Design the pressure casing of an end suction water pump, 300 a year.

Datum is the shaft axis and the discharge centre line; x points to the suction. The suction flange is 3 in, face at x = 118. The discharge is 2 1/2 in, face 250 mm above the shaft. Both are ASME B16.1 class 125. The soles lie 205 mm below the shaft, on M10 bolts at x = ±60, 140 mm either side.

The impeller is 254 mm across, its 12 mm outlet centred at x = -16, turning clockwise seen from the motor. It delivers 60 m3/h at 27 m. A wear ring, 100.08 mm across, fills x = 12 to 30.

The rear cover meets the casing at x = -60 with a 269.97 mm spigot, 22 mm long, and twelve 3/8-16 bolts on a 304 mm circle.

Water reaches 12 bar and 120 °C; proof is 18 bar. Provide 1/4 NPT for a drain and two gauges.

A spiral waterway with two flanges and feet in one tight piece calls for sand-cast iron, with a core for the water. Joint and bores are then turned about the shaft axis.

The volute grows in the way of rotation, its waterway reaching a radius of 175 mm at 289 degrees, and a swan neck leads back to the centre line. The tongue stays at least 6 mm off the impeller.

Pressure bends the flattened volute but only stretches the round neck. The outer wall is therefore 20 mm thick round the spiral and 8 to 11 mm in the neck, where the stress is 1.2 × 63.5 / (2 × 8) = 4.8 MPa. A ring rib and radial ribs stiffen the front.

The cover pushes with 69 kN at 12 bar, 5.7 kN a bolt, so each bolt has its own boss, tapped 17 mm deep. A relief behind the wear ring takes a puller. The tongue remains the most stressed place, to be proved at 18 bar.

The model, in build123d:

```python
"""Casing."""

import math
from functools import cache
from build123d import *

EDGE_BREAK = 0.3
FOOT_H = 205  # shaft above the casing's soles
UNC_38 = (9.525, 1.588, 8)
NPT_TAPER, NPT_AT = 1 / 16, 5
NPT_14 = (13.3, 1.411, 11.5)
SUCTION_X, SUCTION_OD, SUCTION_PCD, SUCTION_BORE, SUCTION_T = 118, 190.5, 152.4, 76.2, 21  # ASME B16.1 class 125, 3 in
DISCHARGE_Z, DISCHARGE_OD, DISCHARGE_PCD, DISCHARGE_BORE, DISCHARGE_T = 250, 177.8, 139.7, 63.5, 20  # class 125, 2 1/2 in
FLANGE_HOLE = 19
DRAFT, STOCK = 1, 3  # stock: what castings carry on faces that are machined
SPIRAL_WALLS = (0, 20, 18, 0.45)
DIFFUSER_WALLS = [(0, 20, 18, 0.6), (4, 20, 18, 0.8), (13, 18, 17, 0.9), (18, 15, 16, 0.6), (15, 11, 12, 0.2), (8, 9, 9, 0), (8, 8, 8, 0)]
JOINT_X, RIM_R, SPIGOT_D, CHAMBER_R = -60, 153, 270, 133
SPIGOT_L = 22  # the cover is centred before the impeller meets the wear ring
COVER_BOLT_R, COVER_BOLT_ANGLES, BOSS_R, BOSS_END = 152, range(15, 360, 30), 12.5, 4
FOOT_L, FOOT_T, FOOT_IN, FOOT_OUT, FOOT_BOLT_X, FOOT_BOLT_Y, FOOT_HOLE = 160, 20, 89, 166, 60, 140, 14
FOOT_SLOPE, FOOT_EDGE = 1 / 52, 2  # the draft of their tops, which stay as cast, and the radius round them
FOOT_WEB_T, FOOT_WEB_TOP = 13, (18, 66, -108)  # where the web enters the volute: half its length, y, z
FOOT_GUSSET_T, FOOT_GUSSET_TOP = 11, [(139, -104, 8), (118, -90), (72, -120)]  # y, z
DRAIN_R, DRAIN_X, DRAIN_BOSS_R, DRAIN_SUNK = 170, 36, 14.5, 3.5
DRAIN_RISE = 9  # degrees by which its hole rises to the floor of the volute
TOP_PORT_X, TOP_PORT_Y, TOP_PORT_Z = 40, 24, 198
SIDE_PORT_X, SIDE_PORT_Y, PORT_BOSS_R = 83, 72, 12
PORT_MOUTH = 14
PORT_THREAD_L, PORT_DEPTHS = 11, (44, 32, 38)  # tapped; drilled for drain, top and side port
SPIRAL_IN, SPIRAL_OUT, SPIRAL_HALF = 116, (156.5, 0.132), (21, 0.026)  # the volute's radii and half width: at the top, and their growth a degree
SPIRAL_ANGLES, SPIRAL_SQUARE = range(1, 290, 18), 0.8  # where its sections stand, and how square they are
SPIRAL_BACKS = (21, 21.5, 22.5, 24, 26, 28.5, 31, 33.5, 35.5, 37, 38)  # how far they reach behind the parting; the last holds up to the neck
DIFFUSER = [(90, 74.5, 152, 125, 29, 0.75), (63, 97, 115, 161, 30, 0.7), (32, 119, 80, 183, 32.5, 0.55), (2, 148, 55, 198, 36, 0.3),
            (-25, 179, 44, 212, 38.5, 0.1), (-38, 211, 40, 226, 39.5, 0), (-39, 240, 39, 240, 39, 0)]
TONGUE, TONGUE_R = [(104, 127, -8), (111, 137, -1)], 12  # the waterway's first sections, behind the round tongue: inner and outer radius, x of the front
WATERWAY_BACK = -23  # it reaches so far back at least, so that it takes in the impeller's outlet all round
NECK = [(0, 100), (16, 100), (31, 134, 40), (32, 165, 80), (42, 202, 60)]  # r, z
NECK_GUSSET, NECK_GUSSET_T = [(0, 138), (0, 165), (-25, 219), (-35, 219), (-72, 148, 40), (-95, 118), (-88, 108)], 12  # y, z
NECK_BOSS_AT, NECK_BOSS_R = (0, -40, 213), 7  # a dome at the gusset's tip
RING_RIB_X, RIB_X, RIB_T, RIB_EDGE = 36.5, 37.5, 11.4, 3.5  # crests of the ring rib and the radial ribs; thickness at the parting
FRONT_WALL = [(-8, 134), (RING_RIB_X, 131, 4), (RING_RIB_X, 121, 4), (25, 119, 5), (31, 59, 12), (62, 58, 6), (70, 49, 6), (SUCTION_X - SUCTION_T, 48, 5)]
NOSE_RIB = [(-10, 30, 5), (104, 30, 5), (104, 67, 5), (RIB_X, 69, 32)]
RIBS = {
    0: [*NOSE_RIB, (RIB_X, 150, 200), (42, 196, 20), (34, 216, 5), (-34, 216, 5), (-43, 200, 20), (-45, 130, 5)],
    90: [*NOSE_RIB, (RIB_X, 176.5, 32), (-40, 176.5, 34), (-42, 124, 5)],
    180: [*NOSE_RIB, (RIB_X, 142, 60), (30, 170, 4), (-10, 170, 4)],
    270: [*NOSE_RIB, (RIB_X, 201, 32), (-47, 201, 32), (-50, 124, 5)],
    325: [(28, 124, 4), (38.5, 150, 40), (37.5, 206.5, 32), (-47, 206.5, 32), (-50, 124, 5)],
}
ARROW, ARROW_AT, ARROW_X = [(4, -36, 1.5), (4, 0, 2.5), (13, 0, 1.5), (0, 27, 1.5)], (166, 304), 32.5  # half its outline; r, angle; its face
NUMBER_PAD_R, NUMBER_PAD_ANGLES, NUMBER_PAD_W, NUMBER_PAD_X = 101, (196, 206, 216), 18, 30
NECK_BLEND, GUSSET_BLEND, WALL_BLEND, BOSS_BLEND, RIB_BLEND, MARK_BLEND = 8, 7, 5, 4, 3, 2  # each runs over those before it
IMPELLER_X = -16  # middle of its outlet, which leaves the casing a front wall of 27
EYE_D = 80
RING_SEAT_D = 100
RING_X = IMPELLER_X + 28
RING_L = 18
PULLER_D, PULLER_W = 96, 3  # room behind the wear ring for the claws that draw it out
CORNER_ANGLES = range(45, 360, 90)
BLIND_38 = (17, 21)
ON_FLOOR = (Align.CENTER, Align.CENTER, Align.MIN)


def polar(r, angle):
    """y and z at radius r from the shaft."""
    return -r * math.sin(math.radians(angle)), r * math.cos(math.radians(angle))


def outline(corners, plane=Plane.XY):
    """A closed sketch through corners (u, v) or (u, v, radius)."""
    with BuildSketch(plane) as sketch:
        Polygon(*[corner[:2] for corner in corners], align=None)
        for radius in sorted({corner[2] for corner in corners if corner[2:]}):
            rounded = [corner[:2] for corner in corners if radius in corner[2:]]
            fillet(sketch.vertices().filter_by(lambda vertex: any(math.dist(at, (vertex.X, vertex.Y)) < 0.001 for at in rounded)), radius)
    return sketch.sketch


def both_sides(corners):
    """The corners of one half, followed by their mirror image across u = 0."""
    return [*corners, *[(-u, *rest) for u, *rest in reversed(corners) if u]]


def turned(outside, inside):
    """The half section of a round piece on the z axis; both lists of corners (r, z) start at the same end."""
    return outline([*outside, *reversed(inside)], Plane.XZ)


def round_shaft(corners):
    """The half section between corners (x, r) and the shaft's axis."""
    return outline([(corners[0][0], 0), *corners, (corners[-1][0], 0)])


def facing(at, way):
    """A place whose z points the given way."""
    return Plane(at, x_dir=(0, 0, 1) if way[0] else (1, 0, 0), z_dir=way).location


def tapped(thread, depth, drilled):
    """The room of a tapped hole that goes down from z = 0, with the drill's point."""
    major, _, core = thread
    with BuildPart() as hole:
        revolve(outline([(0, 1), (major / 2, 1), (major / 2, -depth), (core / 2, -depth), (core / 2, -drilled), (0, -drilled - 0.3 * core)], Plane.XZ))
    return hole.part


def pipe_thread(thread, start, end):
    """The cone of a taper thread between two depths under the mouth of its port, which lies on z = 0."""
    wide, narrow = ((thread[0] + (NPT_AT - depth) * NPT_TAPER) / 2 for depth in (start, end))
    with BuildPart() as cone:
        revolve(outline([(0, -start), (wide, -start), (narrow, -end), (0, -end)], Plane.XZ))
    return cone.part


def pipe_port(drilled):
    """The room of a 1/4 NPT port that goes down from z = 0."""
    core, mouth = NPT_14[2] / 2, PORT_MOUTH / 2
    with BuildPart() as port:
        revolve(outline([(0, 2 * DRAIN_SUNK), (mouth, 2 * DRAIN_SUNK), (mouth, 0), (core, core - mouth), (core, -drilled), (0, -drilled - 0.6 * core)], Plane.XZ))
        add(pipe_thread(NPT_14, 0, PORT_THREAD_L))
    return port.part


def boss(radius, length, edge=2.5, heel=()):
    """A cast boss with its face on z = 0."""
    with BuildPart() as piece:
        revolve(outline([(0, 0), (radius, 0, edge), (radius + 0.025 * length, -length, *heel), (0, -length)], Plane.XZ))
    return piece.part


def gusset(corners, thick):
    """A cast web on z = 0 with rounded edges."""
    with BuildPart() as web:
        extrude(outline(corners), thick / 2, both=True)
        fillet(web.edges().filter_by(Plane.XY), 3)
    return web.part


def spiral(angle):
    """The volute's outside at that angle, as a row of DIFFUSER."""
    outer, half = (start + growth * angle for start, growth in (SPIRAL_OUT, SPIRAL_HALF))
    return (*polar(SPIRAL_IN, angle), *polar(outer, angle), half, SPIRAL_SQUARE)


VOLUTE = [*[spiral(angle) for angle in SPIRAL_ANGLES], *DIFFUSER]
VOLUTE_BACKS = [*SPIRAL_BACKS, *[max(half, SPIRAL_BACKS[-1]) for *_, half, _ in VOLUTE[len(SPIRAL_BACKS):]]]


def halved(rows):
    """The rows with one more midway between each two, on a smooth curve."""
    def beyond(a, b, c):
        return tuple(3 * p - 3 * q + r for p, q, r in zip(a, b, c))

    long = [beyond(*rows[:3]), *rows, beyond(*rows[:-4:-1])]
    middles = [tuple((9 * (b + c) - a - d) / 16 for a, b, c, d in zip(*long[k:k + 4])) for k in range(len(rows) - 1)]
    return [row for pair in zip(rows, middles) for row in pair] + rows[-1:]


def wetted(y0, z0, y1, z1, half, inner_wall, outer_wall, front_wall, square):
    """The waterway's section inside a section of the volute, as a row of a duct."""
    _, dy, dz = Vector(0, y1 - y0, z1 - z0).normalized()
    front = half - front_wall
    back = min(-front, WATERWAY_BACK)
    reach = (front - back) / 2
    return (y0 + inner_wall * dy, z0 + inner_wall * dz, y1 - outer_wall * dy, z1 - outer_wall * dz, reach, square, reach, back + reach)


def duct(rows):
    """A loft through rounded sections, which reach so far to the front and the back of x."""
    sections = []
    for y0, z0, y1, z1, front, square, back, x in halved(rows):
        middle, reach = Vector(x, (y0 + y1) / 2, (z0 + z1) / 2), Vector(0, y1 - y0, z1 - z0) / 2
        points = []
        for step in range(0, 360, 15):
            c, s = math.cos(math.radians(step)), math.sin(math.radians(step))
            swell = 1 + square * ((abs(c) ** 5 + abs(s) ** 5) ** -0.2 - 1)
            points.append(middle + (Vector((front if s > 0 else back) * s, 0, 0) - reach * c) * swell)
        sections.append(Wire([Edge.make_spline(points, periodic=True, parameters=list(range(len(points) + 1)))]))
    return Solid.make_loft(sections)


def rib(angle, crest):
    """A rib with rounded edges, thinner away from the parting at x = 0."""
    half, tip = RIB_T / 2, RIB_T / 2 - SUCTION_X * math.tan(math.radians(DRAFT))
    with BuildPart() as plate:
        extrude(outline(crest), RIB_T, both=True)
        with BuildSketch(Plane.XZ):
            with BuildLine():
                for side in (-1, 1):
                    Bezier((-SUCTION_X, side * tip), (0, side * half), (SUCTION_X, side * tip), weights=[1, 10, 1])
                    Line((side * SUCTION_X, -tip), (side * SUCTION_X, tip))
            make_face()
        extrude(amount=DISCHARGE_Z, both=True, mode=Mode.INTERSECT)
        fillet(plate.edges(Select.NEW), RIB_EDGE)
    return plate.part.rotate(Axis.X, angle + 90)


def casing_rim():
    """The rim with a boss for each cover bolt, along z toward the joint; the bosses end round, just past the parting."""
    with BuildPart() as rim:
        with BuildSketch() as lobes:
            Circle(RIM_R)
            with PolarLocations(COVER_BOLT_R, len(COVER_BOLT_ANGLES)), Locations(Rot(0, 0, 180)):
                Circle(BOSS_R)
            fillet(lobes.vertices(), 14)
        extrude(amount=BOSS_END - JOINT_X, taper=DRAFT)
        fillet(rim.faces().sort_by(Axis.Z)[0].edges(), BOSS_END + 1)
    return rim.part


def side_port_boss():
    """Its face lies on z = 0; it runs on into the suction flange."""
    with BuildPart() as pad:
        with BuildSketch():
            SlotCenterPoint((PORT_BOSS_R * 0.75, 0), (0, 0), 2 * PORT_BOSS_R)
        extrude(amount=SUCTION_BORE / 2 - SIDE_PORT_Y)
        fillet(pad.edges().group_by(Axis.Z)[-1], 2.5)
    return pad.part


FOOT_PLAN = both_sides([(0, FOOT_IN), (FOOT_L / 2, FOOT_IN + 1.5, 4), (FOOT_L / 2, FOOT_OUT - 1.5, 8), (0, FOOT_OUT)])


def casing_foot():
    """The foot on the +y side: a sole, a leaning web and a gusset on the parting."""
    sole, top, end, thick = -FOOT_H, FOOT_T - FOOT_H, FOOT_L / 2, FOOT_WEB_T / 2

    def web_section(half, y, z):
        thin = thick - half * math.tan(math.radians(DRAFT))
        return outline(both_sides([(0, y - thick), (half, y - thin, 3.5), (half, y + thin, 3.5), (0, y + thick)]), Plane.XY.offset(z))

    with BuildPart() as foot:
        loft([web_section(end - 1.5, FOOT_IN + FOOT_WEB_T, top - 3), web_section(*FOOT_WEB_TOP)], ruled=True)
        add(Plane.YZ * gusset([(FOOT_IN + 18, top - 8), (FOOT_OUT - 4, top - 8), (FOOT_OUT - 4, top + 12, 20), *FOOT_GUSSET_TOP], FOOT_GUSSET_T))
        fillet(foot.edges(Select.NEW).sort_by(SortBy.LENGTH)[-2:], 4)
        extrude(outline(both_sides([(end + 8, sole), (end + 8, top - (end + 8) * FOOT_SLOPE), (0, top, 500)]), Plane.XZ), FOOT_OUT + 8, both=True)
        fillet(foot.edges(Select.NEW), 3)
        with BuildSketch(Plane.XY.offset(sole)):
            Rectangle(2 * FOOT_L, 3 * FOOT_OUT)
            add(outline(FOOT_PLAN), mode=Mode.SUBTRACT)
        extrude(amount=FOOT_T + 1, mode=Mode.SUBTRACT)
        fillet(foot.edges(Select.NEW).filter_by_position(Axis.Z, top - FOOT_T / 4, top), FOOT_EDGE)
    return foot.part


SUCTION_BACK, DISCHARGE_BACK = SUCTION_X - SUCTION_T, DISCHARGE_Z - DISCHARGE_T
DISCHARGE_FLANGE = [(43, DISCHARGE_BACK, 9), (DISCHARGE_OD / 2, DISCHARGE_BACK, 2), (DISCHARGE_OD / 2, DISCHARGE_Z - 1), (DISCHARGE_OD / 2 - 1, DISCHARGE_Z)]
SUCTION_FLANGE = [(SUCTION_BACK, SUCTION_OD / 2 - 1.5), (SUCTION_BACK + 1.5, SUCTION_OD / 2), (SUCTION_X - 1, SUCTION_OD / 2), (SUCTION_X, SUCTION_OD / 2 - 1)]
SUCTION_CHAMFER = [(SUCTION_X + way, SUCTION_BORE / 2 + EDGE_BREAK + way) for way in (-1, 1)]
DISCHARGE_CHAMFER = [(DISCHARGE_BORE / 2 + EDGE_BREAK + way, DISCHARGE_Z + way) for way in (-1, 1)]
SPIGOT_BORE = [(JOINT_X, SPIGOT_D / 2 + 1), (JOINT_X + 3, SPIGOT_D / 2), (JOINT_X + SPIGOT_L + 3, SPIGOT_D / 2), (JOINT_X + SPIGOT_L + 7, CHAMBER_R - 1)]
WEAR_RING_SEAT = [(RING_X - 10, RING_SEAT_D / 2 + 2), (RING_X - 5, RING_SEAT_D / 2), (RING_X + RING_L, RING_SEAT_D / 2), (RING_X + RING_L, PULLER_D / 2),
                  (RING_X + RING_L + PULLER_W, PULLER_D / 2)]
CHAMBER = [(JOINT_X, CHAMBER_R), (IMPELLER_X + 13, CHAMBER_R, 8), (IMPELLER_X + 19.5, RING_SEAT_D / 2 - STOCK, 6),
           (RING_X + RING_L - STOCK, RING_SEAT_D / 2 - STOCK, 3), (RING_X + RING_L - STOCK, EYE_D / 2), (72, SUCTION_BORE / 2), (SUCTION_X, SUCTION_BORE / 2)]
DISCHARGE_MOUTH = [(0, DISCHARGE_BACK + 1), (28, DISCHARGE_BACK + 1), (DISCHARGE_BORE / 2, DISCHARGE_BACK + 7), (DISCHARGE_BORE / 2, DISCHARGE_Z), (0, DISCHARGE_Z)]  # r, z


@cache
def casing_body():
    """The outside of the casting, solid. It parts at x = 0."""
    foot = casing_foot()
    with BuildPart() as body:
        # Volute, neck with its gusset, and discharge flange
        add(duct([(*row, back, 0) for row, back in zip(VOLUTE, VOLUTE_BACKS)]))
        revolve(outline([*NECK, *DISCHARGE_FLANGE, (0, DISCHARGE_Z)], Plane.XZ.rotated((0, 0, -90))))
        fillet(body.edges(Select.NEW), NECK_BLEND)
        add(Plane.YZ * gusset(NECK_GUSSET, NECK_GUSSET_T))
        fillet(body.edges(Select.NEW), GUSSET_BLEND)
        # Front wall with the suction flange, and the rim for the cover
        revolve(round_shaft([*FRONT_WALL, *SUCTION_FLANGE]), Axis.X)
        fillet(body.edges(Select.NEW).filter_by(lambda edge: edge.center().X > 0), WALL_BLEND)
        with Locations(facing((BOSS_END, 0, 0), (-1, 0, 0)) * Rot(0, 0, COVER_BOLT_ANGLES[0])):
            add(casing_rim())
        fillet(body.edges(Select.NEW), WALL_BLEND)
        # Bosses of the drain and the two gauge ports
        add([place * pad for place, pad in zip(PORT_BOSSES, (boss(DRAIN_BOSS_R, DRAIN_X + 6, heel=[5]), boss(PORT_BOSS_R, 24), side_port_boss()))])
        fillet(body.edges(Select.NEW), BOSS_BLEND)
        # Feet and ribs
        add([foot, foot.mirror(Plane.XZ), *[rib(angle, crest) for angle, crest in RIBS.items()]])
        fillet(body.edges(Select.NEW).sort_by(Axis.Z), RIB_BLEND)
        # Dome on the neck, arrow for the way of rotation, and the pad for the pattern number
        with Locations(facing(NECK_BOSS_AT, (0, -1, 0))):
            Sphere(NECK_BOSS_R)
        fillet(body.edges(Select.NEW), MARK_BLEND)
        with BuildSketch(Plane.YZ):
            with Locations(Location(polar(*ARROW_AT), ARROW_AT[1] + 88)):
                add(outline(both_sides(ARROW)))
        extrude(amount=ARROW_X)
        fillet(body.edges(Select.NEW), MARK_BLEND)
        with BuildSketch(Plane.YZ):
            SlotArc(Edge.make_three_point_arc(*[polar(NUMBER_PAD_R, angle) for angle in NUMBER_PAD_ANGLES]), NUMBER_PAD_W)
        extrude(amount=NUMBER_PAD_X)
        fillet(body.edges(Select.NEW), MARK_BLEND)
    return body.part


@cache
def waterway():
    """What the core leaves free: suction, impeller chamber, volute and diffuser"""
    lead_in = [wetted(*polar(inner, angle), *polar(outer, angle), front, 0, 0, 0, SPIRAL_WALLS[-1]) for angle, (inner, outer, front) in zip(SPIRAL_ANGLES, TONGUE)]
    volute = [wetted(*row[:-1], *walls) for row, walls in zip(VOLUTE, [SPIRAL_WALLS] * len(SPIRAL_ANGLES) + DIFFUSER_WALLS)]
    with BuildPart() as water:
        revolve(round_shaft(CHAMBER), Axis.X)
        add(duct([*lead_in, *volute[len(TONGUE):]]))
        fillet(water.edges(Select.NEW), TONGUE_R)
        revolve(outline(DISCHARGE_MOUTH, Plane.XZ))
    return water.part


PORT_BOSSES = [facing((DRAIN_X, 0, -DRAIN_R), (1, 0, 0)) * Rot(0, 0, 180), facing((TOP_PORT_X, TOP_PORT_Y, TOP_PORT_Z), (1, 0, 0)),
               facing((SIDE_PORT_X, SIDE_PORT_Y, 0), (0, 1, 0))]
PORTS = [PORT_BOSSES[0] * Rot(0, DRAIN_RISE, 0) * Pos(0, 0, -DRAIN_SUNK), *PORT_BOSSES[1:]]  # where their threads begin

with BuildPart() as machined:
    revolve(round_shaft(SPIGOT_BORE), Axis.X)
    revolve(round_shaft(WEAR_RING_SEAT), Axis.X)
    revolve(round_shaft(SUCTION_CHAMFER), Axis.X)
    revolve(turned(DISCHARGE_CHAMFER, [(0, z) for _, z in DISCHARGE_CHAMFER]))
    with Locations(*[facing((JOINT_X, *polar(COVER_BOLT_R, angle)), (-1, 0, 0)) for angle in COVER_BOLT_ANGLES]):
        add(tapped(UNC_38, *BLIND_38))
    add([place * Rot(0, 0, 180) * pipe_port(depth) for place, depth in zip(PORTS, PORT_DEPTHS)])
    for face, circle, thick in ((Plane.YZ.offset(SUCTION_X), SUCTION_PCD, SUCTION_T), (Plane.XY.offset(DISCHARGE_Z), DISCHARGE_PCD, DISCHARGE_T)):
        with Locations(face), PolarLocations(circle / 2, len(CORNER_ANGLES), CORNER_ANGLES[0]):
            CounterSinkHole(FLANGE_HOLE / 2, FLANGE_HOLE / 2 + EDGE_BREAK, thick + 1, 90, mode=Mode.ADD)
    with Locations((0, 0, -FOOT_H)), GridLocations(2 * FOOT_BOLT_X, 2 * FOOT_BOLT_Y, 2, 2):
        Cylinder(FOOT_HOLE / 2, FOOT_T, align=ON_FLOOR)
with BuildPart() as casing:
    add(casing_body())
    add(waterway(), mode=Mode.SUBTRACT)
    add(machined, mode=Mode.SUBTRACT)

result = casing.part
```
